On the undriven side of a litter box, the comb's hub turns in a plain bush, and a door arm turns on the outside of that bush; this part closes the hub's end and keeps hub, bush and arm together, 30,000 a year. Taking the hub's end face as zero and counting inward, the hub is 29.5 mm across, with a 22.6 bore, two pilot holes for 2.9 mm screws 11.3 either side of the axis, and four slots 3.6 wide and 5.5 deep at 45° to them; the bush, 30 inside and 34 outside, ends at 5.8, and the arm has a 46 mm recess whose floor is at 6.0. A button spring of 7.6 mm inside diameter pushes on this part with up to 5 N and needs guiding, the button's pocket floor rests at 27.3 and must be stopped after 4.8 of travel, and a fixed plate stands 6.5 outside the hub's end.

Three loose things are held by one part here, so I mould it in glass-filled nylon, stiff enough for a thin flange and a long pin.

A 2.5 mm disc lies on the hub's end under two screws. Their heads stay clear of the plate, which is 4 mm from the disc's outer face. Around the hub a socket wall reaches 5.5 inward and stops 0.3 short of the bush, so the hub turns freely but can't pull out.

From that wall a flange spreads to 44 mm in the arm's 46 mm recess. It stands 0.5 off the recess floor and keeps the arm on its bush.

Four keys, 3.4 wide, enter the hub's slots and take friction torque off the screws.

The centre pin is 3.8 mm at its tip and 22.5 long. It guides the spring from inside, and its end stops the button after exactly 27.3 - 22.5 = 4.8 mm.

The model, in CadQuery:

```python
"""Idle cap.

Z runs outward from the litter box's middle plane. The hub's end face, the brief's zero, lies at HUB_END, and depths counted inward from it run toward -Z.
"""

import math
import cadquery as cq

DRAFT = 0.6
CLEAR = {2.2: 2.5, 2.9: 3.3, 3.5: 3.9}
HUB_END = 238
HUB_SCREW_R = 11.3
HUB_BORE = 22.6
HUB_KEY_W = 3.4
HUB_KEY_ANGLES = (45, 135, 225, 315)
BUTTON_TIP = 208.7
BUTTON_TRAVEL = 4.8
BUSH_BORE = 30
GEAR_IN = 232.5
GEAR_OUT = 240.5


def tan(a):
    return math.tan(math.radians(a))


def paired(places):
    return [(s * x, y) for s in (1, -1) for x, y in places]


HUB_SCREWS_AT = paired([(HUB_SCREW_R, 0)])


def wedge(x0, x1, y0, y1, root, tip, draft=DRAFT):
    """A drafted block with these sizes at its tip."""
    high = abs(tip - root)
    g = high * tan(draft)
    plane = cq.Plane(origin=((x0 + x1) / 2, (y0 + y1) / 2, root), xDir=(1, 0, 0), normal=(0, 0, math.copysign(1, tip - root)))
    return cq.Workplane(plane).rect(x1 - x0 + 2 * g, y1 - y0 + 2 * g).extrude(high, taper=draft)


# The cap with the socket for a hub's end, and the pin that guides the button's spring and stops the button
pin_tip = BUTTON_TIP + 2 + BUTTON_TRAVEL
pin_r = 3.8 / 2
socket_r = (BUSH_BORE - 0.3) / 2

cap = (
    cq.Workplane("XZ")
    .polyline([
        (0, pin_tip),
        (pin_r, pin_tip),
        (pin_r + (HUB_END - pin_tip) * tan(DRAFT), HUB_END),
        (socket_r, HUB_END),
        (socket_r + (HUB_END - GEAR_IN) * tan(DRAFT), GEAR_IN),
        (22, GEAR_IN),
        (22, GEAR_IN + 2.5),
        (18, GEAR_IN + 2.5),
        (17.9, GEAR_OUT),
        (0, GEAR_OUT),
    ])
    .close()
    .revolve(360, (0, 0, 0), (0, 1, 0))
)

# The hub's four keys
key = wedge(HUB_BORE / 2, BUSH_BORE / 2 + 1, -HUB_KEY_W / 2, HUB_KEY_W / 2, HUB_END, GEAR_IN + 0.3)
for a in HUB_KEY_ANGLES:
    cap = cap.union(key.rotate((0, 0, 0), (0, 0, 1), a))

# The hub's screws
screws = (
    cq.Workplane("XY", origin=(0, 0, HUB_END))
    .pushPoints(HUB_SCREWS_AT)
    .circle(CLEAR[2.9] / 2)
    .extrude(GEAR_OUT - HUB_END)
)

result = cap.cut(screws)
```
